This mast holds a drone's compass and satellite antenna above its cover, 200 a year. Heights count from the mast's lower end. It stands in an 8.1 mm socket, 22 mm deep, with a 2 mm cross pin at 12 mm. It passes a 10 mm hole in the cover, and ends at 86.5 mm on the floor of an 8 mm deep, 8.1 mm socket under the antenna. There an M3 cone-point screw enters from the side at 81.5 mm, in line with the pin. The antenna's 2 mm lead, with a 5 × 2.8 × 5 mm plug, runs down inside and leaves on the screw's side at about 37 mm. The antenna weighs about 70 g and must return to the same heading after removal; a hard landing may load it with 6 N sideways.

A hollow mast protects the lead, and the 8.1 mm sockets call for 8 mm tube. I saw it from 6061 tube with a 6 mm bore, which the plug's 5 × 2.8 mm section can pass. Aluminium doesn't disturb the compass. At the lead's slot, the weakest place, 6 N puts about 20 MPa on the tube.

Heading depends on two features being in line: the 2 mm hole for the cross pin, and a 2.4 mm dimple near the top. The screw's cone finds the dimple, so the antenna can go back only one way. Both are drilled in one jig.

The lead leaves through a slot of 3.5 × 14 mm, cut in one wall only. It is long enough for the plug to come out sideways, and the opposite wall stays whole for stiffness.

The model, in FreeCAD:

```python
"""Antenna post. A pin clocks it in its foot, and the point of the dish's screw finds its dimple: the compass goes back on the same heading."""

import FreeCAD as App
import Part
from FreeCAD import Vector

BODY_TOP = 487
PANEL = 2
ANTENNA_TOP = 588.5
LID_THICK = 2
DISH_HEIGHT = 15
DISH_STEM = 6
DISH_SEAT = 8
POST_D = 8
POST_BORE = 6
POST_SLOT = (3.5, 14)
POST_PIN = 2
POST_PIN_Z = 18
DIMPLE_D = 2.4
DIMPLE_HOLE = 1
FOOT_FLOOR = 6
DISH_Z = ANTENNA_TOP - LID_THICK - DISH_HEIGHT
POST_LENGTH = DISH_Z + DISH_SEAT - BODY_TOP - FOOT_FLOOR
BOARD_THICK = 1.6
BOARD_LIFT = 5
BOARD_TOP = BODY_TOP + BOARD_LIFT + BOARD_THICK
PILLAR, DAMPER = 16, 8
DECK_Z = BOARD_TOP + PILLAR + DAMPER
AUTOPILOT_SIZE = (44, 70, 14)
PORT_Z = DECK_Z + PANEL + AUTOPILOT_SIZE[2] / 2
Y = Vector(0, 1, 0)


def ring(outside, bore, length):
    return Part.makeCylinder(outside / 2, length).cut(Part.makeCylinder(bore / 2, length))


def upright_slot(width, height, z):
    r = width / 2
    low, high = z - height / 2 + r, z + height / 2 - r
    a, b = Vector(-r, 0, low), Vector(r, 0, low)
    c, d = Vector(r, 0, high), Vector(-r, 0, high)
    return Part.Face(Part.Wire([
        Part.Arc(a, Vector(0, 0, low - r), b).toShape(),
        Part.LineSegment(b, c).toShape(),
        Part.Arc(c, Vector(0, 0, high + r), d).toShape(),
        Part.LineSegment(d, a).toShape(),
    ]))


DISH_SCREW_Z = DISH_STEM / 2
POST_SLOT_Z, DIMPLE_Z = PORT_Z + 3 - BODY_TOP - FOOT_FLOOR, POST_LENGTH - DISH_SEAT + DISH_SCREW_Z

post = ring(POST_D, POST_BORE, POST_LENGTH)

# the lead leaves for the autopilot
post = post.cut(upright_slot(POST_SLOT[0], POST_SLOT[1], POST_SLOT_Z).extrude(Y * POST_D))

post = post.cut(Part.makeCylinder(POST_PIN / 2, 2 * POST_D, Vector(0, -POST_D, POST_PIN_Z - FOOT_FLOOR), Y))

dimple_at = Vector(0, POST_D / 2, DIMPLE_Z)
post = post.cut(Part.makeCylinder(DIMPLE_HOLE / 2, POST_D / 2, dimple_at, -Y))
post = post.cut(Part.makeCone(DIMPLE_D / 2, 0, DIMPLE_D / 2, dimple_at, -Y))

result = post
Part.show(result)
```
